- Carries liquid from a hose, through a shut-off valve, to a spray tip on a drone.
- Datum: the vertical axis where it crosses the valve's axis, which points forward.
- Up: a tube, 14 mm outside and 11 mm inside, ends at +10.5. Inside it, an 8 mm hose is crimped on under a 9.6 mm ferrule, from +20.5 to +33.
- Forward: a rubber diaphragm, 16.2 × 1 mm, seals at 24 mm and is pressed shut by a spring. Its M20 × 1.5 screw cover must squeeze the rim by 0.2 mm.
- Down: a gasket, 19 mm outside, 10 mm inside and 3 mm thick, seals at −25, squeezed by 0.4 mm. A strainer with a 15 × 1 mm flange and an 8.4 mm body stands inside.
- The tip's cap has a 19.4 mm bore and goes on by a quarter turn. Two ledges, reached by ways 5.4 mm wide and 23.6 mm across, bear at −17.5.
- 0.64 L/min at 3.5 bar; farm chemicals. If the tips clog, the pressure rises to 4.5 bar, where the pump's bypass opens.
- 1,600 a year.

Three directions meet here, so I mould the body in glass-filled nylon with a core for each. Liquid comes down the barbed tail and through a small side port into a ring-shaped chamber. It can leave only over a 5.4 mm seat in the middle, which the diaphragm closes, and then runs back to the spout. The port is 1.8 mm at its narrowest: 0.64 L/min passes at 4.2 m/s, which costs about 0.1 bar of the 3.5.

The diaphragm's pocket is 0.8 mm deep. The cover stops on its rim, so the squeeze is 0.2 mm however hard it is turned. The M20 thread is cut on a lathe afterwards, which keeps the mould simple.

At the spout, 4.5 bar over the 19 mm gasket pushes the cap off with at most 130 N, and the squeezed gasket adds about 300 N if its rubber is as hard as 70 Shore A. Two lugs, each 5 × 3 mm, carry both at about 14 MPa in shear, which the nylon bears easily, even when damp. A 10.8 mm plug is bonded into the tube, and an 8 mm waist joins the two ends without a thick lump that would sink.

CAD program (CadQuery, mm):

```python
"""Nozzle body."""

import cadquery as cq

STEM_D = 14
STEM_BORE = 11
NOZZLE_D, WAIST_D, PORT_D, PORT_Z = 19, 8, 3, 4.6
COLLAR_Z, PLUG_D, PLUG_TOP = (8, 10.5), STEM_BORE - 0.2, 20.5  # the plug is bonded in the stem
TAIL_D, BARB_D, BARBS, BARB_L, BARB_TOP = 5.6, 6.6, 2, 4.5, 33
SPOUT_Z, SPOUT_BORE = (-25, -13), 11
BAYONET_D = 23.2
BAYONET_W = 5
BAYONET_Z = (-20.5, -17.5)
VALVE_D = 20
VALVE_X = (12, 24)
VALVE_BORE = 13
SEAT_D = 6
DIAPHRAGM_D, DIAPHRAGM_T, DIAPHRAGM_SQUEEZE = 16.2, 1, 0.2
VALVE_RIM = VALVE_X[1] + DIAPHRAGM_T - DIAPHRAGM_SQUEEZE
TIP_FLANGE = 15
STRAINER_LIP = 1


def about_z(points):
    """Half a section, as (radius, z), revolved about Z."""
    return cq.Workplane("XZ").polyline(points).close().revolve(360, (0, 0), (0, 1))


def about_x(points):
    """Half a section, as (radius, x), revolved about X."""
    return cq.Workplane("XY").polyline([(x, r) for r, x in points]).close().revolve(360, (0, 0), (1, 0))


def nozzle_cores():
    """The nozzle's three hollows: the inlet, the valve's chamber with its two ports and the diaphragm's pocket, and the spout with the strainer's seat."""
    r, seat, (end, root), lip, pocket = PORT_D / 2, VALVE_X[1], SPOUT_Z, TIP_FLANGE / 2 + 0.15, DIAPHRAGM_D / 2 + 0.1
    inlet = about_z([(0, PORT_Z - 1.2), (r - 0.1, PORT_Z - 1.2), (r + 0.2, BARB_TOP), (r + 0.2, BARB_TOP + 2), (0, BARB_TOP + 2)])
    spout = about_z([(0, 1.3), (r + 0.2, 1.3), (r + 0.5, root - 2), (SPOUT_BORE / 2 - 0.2, root - 2), (SPOUT_BORE / 2, end + STRAINER_LIP),
                     (lip, end + STRAINER_LIP), (lip, end - 2), (0, end - 2)])
    chamber = about_x([(0, 0), (r - 0.4, 0), (r, seat), (SEAT_D / 2 - 0.3, seat), (SEAT_D / 2, VALVE_X[0] + 2), (VALVE_BORE / 2 - 0.2, VALVE_X[0] + 2),
                       (VALVE_BORE / 2, seat), (pocket, seat), (pocket, seat + 2), (0, seat + 2)])
    port = cq.Solid.makeCone(0.9, 1.15, VALVE_X[0] + 3, cq.Vector(0, 0, PORT_Z), cq.Vector(1, 0, 0))
    return inlet, chamber.union(cq.Workplane(obj=port)), spout


def bayonet_lugs():
    return (
        cq.Workplane("XZ")
        .center(0, sum(BAYONET_Z) / 2)
        .rect(BAYONET_W, BAYONET_Z[1] - BAYONET_Z[0])
        .extrude(BAYONET_D / 2, both=True)
        .intersect(cq.Workplane("XY").circle(BAYONET_D / 2).extrude(SPOUT_Z[0]))
    )


r, (under, seat) = NOZZLE_D / 2, COLLAR_Z
barbs = [corner for n in range(BARBS, 0, -1) for corner in ((TAIL_D / 2, BARB_TOP - n * BARB_L), (BARB_D / 2, BARB_TOP - n * BARB_L))]
body = about_z([(0, SPOUT_Z[0]), (r - 0.3, SPOUT_Z[0]), (r, SPOUT_Z[0] + 0.3), (r, SPOUT_Z[1]), (WAIST_D / 2, SPOUT_Z[1] + 1), (WAIST_D / 2, under - 0.5), (r, under), (r, seat - 0.1), (STEM_D / 2, seat),
                (PLUG_D / 2, seat), (PLUG_D / 2, PLUG_TOP - 0.8), (PLUG_D / 2 - 0.6, PLUG_TOP - 0.1), (TAIL_D / 2, PLUG_TOP), *barbs, (TAIL_D / 2 - 0.2, BARB_TOP), (0, BARB_TOP)])
body = body.union(bayonet_lugs())
body = body.union(about_x([(0, 0), (3.2, 0), (3.2, VALVE_X[0]), (VALVE_D / 2, VALVE_X[0] + 0.3), (VALVE_D / 2, VALVE_RIM - 0.9), (VALVE_D / 2 - 0.9, VALVE_RIM), (0, VALVE_RIM)]))
body = body.union(cq.Workplane("YZ", origin=(0, 0, PORT_Z)).circle(2.6).extrude(VALVE_X[0] + 1))
for core in nozzle_cores():
    body = body.cut(core)

result = body
```
